- A glide between a steel stop bar and the painted sheet-steel plate on which operators slide and clamp it.
- Datum: the bar's middle, y = 0.
- Bar: 19 mm wide over the glide, with two M4 thumb screws on one line across it, at y = -64.5 and 64.5. Their hand-tight pull is about 400 N each.
- Plate: four slots 21 mm wide pass under the glide, centred at y = -64.5, -21.5, 21.5 and 64.5.
- Scales, 0.5 mm high, are glued to the plate from y = 84.5 outward on both sides. The bar passes over them and must not scratch them.
- Room temperature, paper dust.
- Four per machine, 3,200 a year.

Steel sliding on paint would soon scratch it, so a plastic strip goes between. PET sheet is smooth, and a steel-rule die cuts outline and holes in one stroke, which suits 3,200 a year.

The thickness is 0.8 mm, so the bar rides 0.3 mm above the scales. The strip is 164 mm long and ends 2.5 mm short of them on each side. It is 16 mm wide, hidden under the 19 mm bar.

One long strip bridges the slots, where separate pads could drop an edge in. About half of it bears on steel: 16 x (164 - 4 x 21) = 1,280 mm2. With both screws tight that is 800 / 1,280 = 0.6 MPa on average, little for PET.

The screws pass through 4.5 mm holes and hold the strip in place without glue. Corners of 1 mm radius suit the die.

The part in FreeCAD (millimetres):

```python
"""Stop shoe. A plastic glide under the bar; it seats the bar on the plate's paint, clear of the scales."""

import FreeCAD as App
import Part
from FreeCAD import Vector

CLEAR = {3: 3.4, 4: 4.5, 5: 5.5}  # clearance holes for M3, M4 and M5 screws
SLOT_PITCH = 43
STOP_Y = 100
STOP_SCREW = (14.5, 1.5 * SLOT_PITCH)
SHOE_T = 0.8
SHOE_L = 2 * STOP_Y - 36
STRIP_W = 16
GLIDE_R = 1

shoe = Part.makeBox(STRIP_W, SHOE_L, SHOE_T, Vector(-STRIP_W / 2, -SHOE_L / 2, 0))
upright = [e for e in shoe.Edges if abs(e.tangentAt(e.FirstParameter).z) > 0.99]
shoe = shoe.makeFillet(GLIDE_R, upright)
for y in (-STOP_SCREW[1], STOP_SCREW[1]):
    shoe = shoe.cut(Part.makeCylinder(CLEAR[4] / 2, SHOE_T + 2, Vector(0, y, -1)))

result = shoe.Solids[0]
Part.show(result)
```
